- Face frame of a guide robot's head. It holds display, dark window and camera, and closes the head round the neck.
- Datum: where the head's turning and nod axes cross; x left, y back, z up (mm).
- Back shell: 2.5 mm wall, edge at y -53; outline 250 wide, z -24 to 200, corners R52. Its underside is notched from that edge back to the neck, 114.6 wide at the edge and 112.6 at y 0.
- Window: 243 x 217 x 3, corners R48.5, taped in, flush with the front; a 14.6 mm hole at z 173 for the camera.
- Display: 229 x 149, visible area 217 x 136, centre at z 88, bonded behind.
- Camera: 14 mm barrel at z 173, reaching 13.6 forward of its mounting plate; screws at x ±17.
- Head brackets: front faces at y -45, holes for 2.9 mm tapping screws at (±60, 5) and (±60, 174).
- Neck: a ball of 50 mm radius about the datum. The gap round its front half must be too small for a finger while the head nods.
- No screws may show in front. 300 a year.

Bosses, a rebate and a lip on one visible part call for injection moulding, in white ABS.

The front has a rim round a rebate for the window, 2.6 mm wide in front and 2.8 mm at the rebate's floor. The rebate's floor, 2.5 mm thick, carries the window in front and the display behind. Its opening, 219 x 138 mm, shows the whole picture and leaves 5 mm of the display's edge for bonding.

Behind the floor the side wall is 4.1 mm thick. A lip on its inner edge then enters the back shell's 2.5 mm wall with 0.4 mm of play and lines up the seam.

Four bosses reach back to the head brackets and two to the camera. All are screwed from behind, so the front stays plain. The camera's bosses are 8 mm high, which brings its barrel flush with the window.

Below, a drafted tongue runs back under the head. A sphere of 51.5 mm radius about the datum cuts half of a round opening into it, about 46 mm in radius at the tongue's underside. The gap to the neck's ball stays 1.5 mm as the head nods.

CAD program (build123d, mm):

```python
"""Head front shell, drawn in the robot's coordinates: the brief's datum is at (0, 5, 1300)."""

import math
from build123d import *

SIDES = (1, -1)  # the robot's left and right
MOULDED_WALL = 2.5
TAPE = 0.15
PANE = 3
HEAD_ROWS = [
    (-48, 125, 1276, 1500, 52),
    (5, 122, 1279, 1490, 51),
    (50, 117, 1283, 1476, 50),
    (76, 109, 1289, 1464, 48),
    (89, 94, 1303, 1449, 42),
    (94, 70, 1326, 1426, 28),
]
FACE_Y, FACE_RIM, FACE_WALL, CAMERA_Z, CAMERA_D = -57, 3, 4.1, 1473, 14
DISPLAY_Z = 1388
DISPLAY_VIEW = (219, 138)
NECK_Y = 5
BALL_R, BALL_GAP = 50, 1.5  # the neck ends in a ball about the nod's axis, so that the gap to the head never changes
CHIN_HALF, CHIN_TIP, CHIN_GAP = 57, (1277.7, 1279.6), 0.3  # the face frame's tongue closes the head round the ball's front
TILT_Z = 1300
CHEEK_FRONT_Y = -40
FACE_SCREWS = [(60, 1305), (60, 1474)]
CAMERA_EARS = 34


def slab(x, y, z):
    """A block between two values on each axis."""
    (x0, x1), (y0, y1), (z0, z1) = sorted(x), sorted(y), sorted(z)
    return Solid.make_box(x1 - x0, y1 - y0, z1 - z0, Plane((x0, y0, z0)))


def cone(d, height, draft, at=(0, 0, 0), way=(0, 0, 1)):
    """A boss or core pin that narrows along way."""
    return Solid.make_cone(d / 2, d / 2 - height * math.tan(math.radians(draft)), height, Plane(origin=at, z_dir=way))


BACKWARD = Plane(origin=(0, 0, 0), x_dir=(1, 0, 0), z_dir=(0, -1, 0))  # its x and y are the robot's x and z


def head_section(row, grow=0):
    y, half, bottom, top, radius = row
    with BuildSketch(BACKWARD.offset(-y)) as section:
        with Locations((0, (bottom + top) / 2)):
            RectangleRounded(2 * (half + grow), top - bottom + 2 * grow, radius + grow)
    return section.sketch.face()


def head_slice(y0, grow0, y1, grow1):
    """A drafted slice with the face's outline."""
    return Solid.make_loft([head_section((y, *HEAD_ROWS[0][1:]), grow).outer_wire() for y, grow in ((y0, grow0), (y1, grow1))], True)


def ball(radius, at=(0, NECK_Y, TILT_Z)):
    return Solid.make_sphere(radius, Plane(origin=at, x_dir=(0, -1, 0), z_dir=(0, 0, 1)))


FACE_FLOOR = FACE_Y + PANE + TAPE
FACE_BACK = FACE_FLOOR + MOULDED_WALL


def face_blank():
    """The face frame's front: its rim, and the rebate for the window."""
    with BuildPart() as part:
        add(head_slice(FACE_Y, -0.3, HEAD_ROWS[0][0], 0))
        add(head_slice(FACE_Y - 1, 0.1 - FACE_RIM, FACE_FLOOR, -FACE_RIM), mode=Mode.SUBTRACT)
    return part.part


def face_room():
    """The hollow behind the face frame, with a radius where floor and rim meet."""
    with BuildPart() as part:
        add(head_slice(FACE_BACK, -FACE_WALL - 0.1, HEAD_ROWS[0][0], -FACE_WALL))
        fillet(part.faces().sort_by(Axis.Y)[0].edges(), MOULDED_WALL / 2)
    return part.part


def face_lip():
    """It enters the head's back shell, and is left out at the neck."""
    y = HEAD_ROWS[0][0]
    with BuildPart() as part:
        add(head_slice(y, -2.9, y + 2.5, -3.3))
        add(head_slice(y, -FACE_WALL, y + 2.5, 0.1 - FACE_WALL), mode=Mode.SUBTRACT)
        add(slab((-CHIN_HALF - 3, CHIN_HALF + 3), (y, y + 3), (1270, 1290)), mode=Mode.SUBTRACT)
    return part.part


def chin():
    """A drafted tongue with the front half of the opening for the ball."""
    y, _, bottom, *_ = HEAD_ROWS[0]
    with BuildPart() as part:
        for level, half, (low, high) in ((y, CHIN_HALF, (bottom, bottom + FACE_WALL)), (NECK_Y - CHIN_GAP, CHIN_HALF - 1, CHIN_TIP)):
            with BuildSketch(BACKWARD.offset(-level)):
                with Locations((0, (low + high) / 2)):
                    Rectangle(2 * half, high - low)
        loft(ruled=True)
        add(ball(BALL_R + BALL_GAP), mode=Mode.SUBTRACT)
    return part.part


def face_bosses():
    """Bosses for the head brackets and the camera."""
    spots = [(side * x, z, CHEEK_FRONT_Y) for side in SIDES for x, z in FACE_SCREWS] + [(side * CAMERA_EARS / 2, CAMERA_Z, FACE_BACK + 8) for side in SIDES]
    return [cone(6, y - FACE_BACK, 1, (x, FACE_BACK, z), (0, 1, 0)) - cone(2.4, y - FACE_BACK, 0.5, (x, y, z), (0, -1, 0)) for x, z, y in spots]


def face_openings():
    with BuildPart() as part:
        with BuildSketch(BACKWARD.offset(-FACE_FLOOR)):
            with Locations((0, DISPLAY_Z)):
                RectangleRounded(*DISPLAY_VIEW, 2)
            with Locations((0, CAMERA_Z)):
                Circle(CAMERA_D / 2 + 0.3)
        extrude(amount=-MOULDED_WALL)
    return part.part


with BuildPart() as part:
    add(face_blank())
    add([face_room(), face_openings()], mode=Mode.SUBTRACT)
    add([face_lip(), chin(), *face_bosses()])

result = part.part
```
